This is the rotating outer shell of a small drone motor: 1,600 a year, 32,700 rpm, 0.19 N m at peak. Heights are from the motor's mounting face.

- A steel ring, 27.56 mm outside, is glued inside, from 4.6 to 12.4 mm up.
- Fourteen magnets, 4.2 mm wide, are glued in that ring, with faces at radii 11.7 and 12.63 mm. Their tops must end at 13.0 mm, evenly spaced without a jig.
- The stator inside is 23 mm across and ends at 12.5 mm. Its windings reach 14.2 mm, within 10.6 mm radius, and need cooling air.
- The shaft is 5.03 mm where it is pressed in. Its flange, 7 mm across, supports the shell at 14.6 mm.
- A propeller hub, 13.2 mm across, is clamped on top at 18 mm by an M5 nut and must not slip.
- The shell must run true and be light.

Running true at 32,700 rpm means cutting bore, ring seat and outside as one turned piece. I use 7075-T6 bar, then mill the openings. The steel ring holds the magnets against spin, so the skirt round it can be 0.6 mm thick, 28.8 mm across.

Above the ring an inner ledge of 23.6 mm bore clears the stator by 0.3 mm a side. Fourteen notches, 0.6 mm deep, are cut into its underside. Each magnet pushes up into its own notch, which sets both spacing and height.

The roof starts at 14.6 mm, 0.4 mm above the windings. Five windows let air through, and the five spokes between them are slotted to save mass. Peak torque loads each spoke with only 0.19 / (5 × 0.0129) = 2.9 N at the rim.

The bore is 5.00 mm, a press fit on the shaft. Ten shallow grooves in the 11 mm seat bite into the propeller's hub.

The model, in CadQuery:

```python
"""Bell."""

import math
import cadquery as cq

STATOR_H = 6
STATOR_Z = 6.5
POLES = 14
MAGNET_H = 7
MAGNET_W = 4.2
MAGNET_TOP = STATOR_Z + (STATOR_H + MAGNET_H) / 2
RING_D = 27.6
LEDGE_BORE, LEDGE_TOP = 23.6, 14  # the ring inside the windows, which seats the magnets
NOTCH_W, NOTCH_END, NOTCH_R = MAGNET_W + 0.1, 13.6, 1  # a notch in it for each magnet
BELL_D, SKIRT_Z, RING_TOP, CEILING, RIM_Z, SEAT_Z, SEAT_D, RIM_R = 28.8, 4.4, 12.4, 14.6, 16, 18, 11, 0.7
SPOKES, SPOKE_W, SPOKE_SLOT, WINDOW_IN, WINDOW_OUT, WINDOW_R = 5, 3.8, 1.7, 5.2, 12.9, 0.9
SLOT_IN, GRIP_W, GRIP_L, GRIP_DEEP, GRIP_FROM, SKIRT_EDGE = 4.6, 1.1, 2.4, 0.3, 3, 0.2
DIMPLE_D, DIMPLE_AT, DIMPLE_DEEP = 1, 4.4, 1
SHAFT_D = 5
CHAMFER = 0.3


def bell_window():
    """The opening between two spokes, centred on x."""
    angle = math.pi / SPOKES - math.asin(SPOKE_W / 2 / WINDOW_OUT)
    x, y = WINDOW_OUT * math.cos(angle), WINDOW_OUT * math.sin(angle)
    return (
        cq.Workplane("XY", origin=(0, 0, LEDGE_TOP))
        .moveTo(WINDOW_IN, 0)
        .lineTo(x, -y)
        .threePointArc((WINDOW_OUT, 0), (x, y))
        .close()
        .extrude(SEAT_Z - LEDGE_TOP)
        .edges("|Z")
        .fillet(WINDOW_R)
    )


r, c, bore = BELL_D / 2, CHAMFER, SHAFT_D / 2
bell = (
    cq.Workplane("XZ")
    .moveTo(RING_D / 2, SKIRT_Z)
    .lineTo(r - SKIRT_EDGE, SKIRT_Z)
    .lineTo(r, SKIRT_Z + SKIRT_EDGE)
    .lineTo(r, RIM_Z - RIM_R)
    .tangentArcPoint((r - RIM_R, RIM_Z), relative=False)
    .lineTo(WINDOW_OUT, RIM_Z)
    .lineTo(SEAT_D / 2, SEAT_Z)
    .lineTo(bore, SEAT_Z)
    .lineTo(bore, CEILING + c)
    .lineTo(bore + c, CEILING)
    .lineTo(LEDGE_BORE / 2, CEILING)
    .lineTo(LEDGE_BORE / 2, RING_TOP)
    .lineTo(RING_D / 2, RING_TOP)
    .close()
    .revolve(360, (0, 0), (0, 1))
)

window = bell_window()
for k in range(SPOKES):
    bell = bell.cut(window.rotate((0, 0, 0), (0, 0, 1), (k + 0.5) * 360 / SPOKES))

spoke_slots = (
    cq.Workplane("XY", origin=(0, 0, LEDGE_TOP))
    .polarArray((SLOT_IN + WINDOW_OUT) / 2, 0, 360, SPOKES)
    .slot2D(WINDOW_OUT - SLOT_IN, SPOKE_SLOT)
    .extrude(SEAT_Z - LEDGE_TOP)
)
bell = bell.cut(spoke_slots)

# The notches space the magnets and stop them at their height
notch = (
    cq.Workplane("XY", origin=(NOTCH_END - NOTCH_W / 2, 0, RING_TOP))
    .rect(NOTCH_W, NOTCH_W)
    .extrude(MAGNET_TOP - RING_TOP)
    .edges("|Z")
    .fillet(NOTCH_R)
)
for k in range(POLES):
    bell = bell.cut(notch.rotate((0, 0, 0), (0, 0, 1), k * 360 / POLES))

# Grooves in the seat bite the propeller's hub
grips = (
    cq.Workplane("XY", origin=(0, 0, SEAT_Z))
    .polarArray(GRIP_FROM + GRIP_L / 2, 90 / SPOKES, 360, 2 * SPOKES)
    .slot2D(GRIP_L, GRIP_W)
    .extrude(-GRIP_DEEP)
)
dimples = (
    cq.Workplane("XY", origin=(0, 0, SEAT_Z))
    .polarArray(DIMPLE_AT, 180 / SPOKES, 360, SPOKES)
    .circle(DIMPLE_D / 2)
    .extrude(-DIMPLE_DEEP)
)
bell = bell.cut(grips).cut(dimples)

result = bell
```
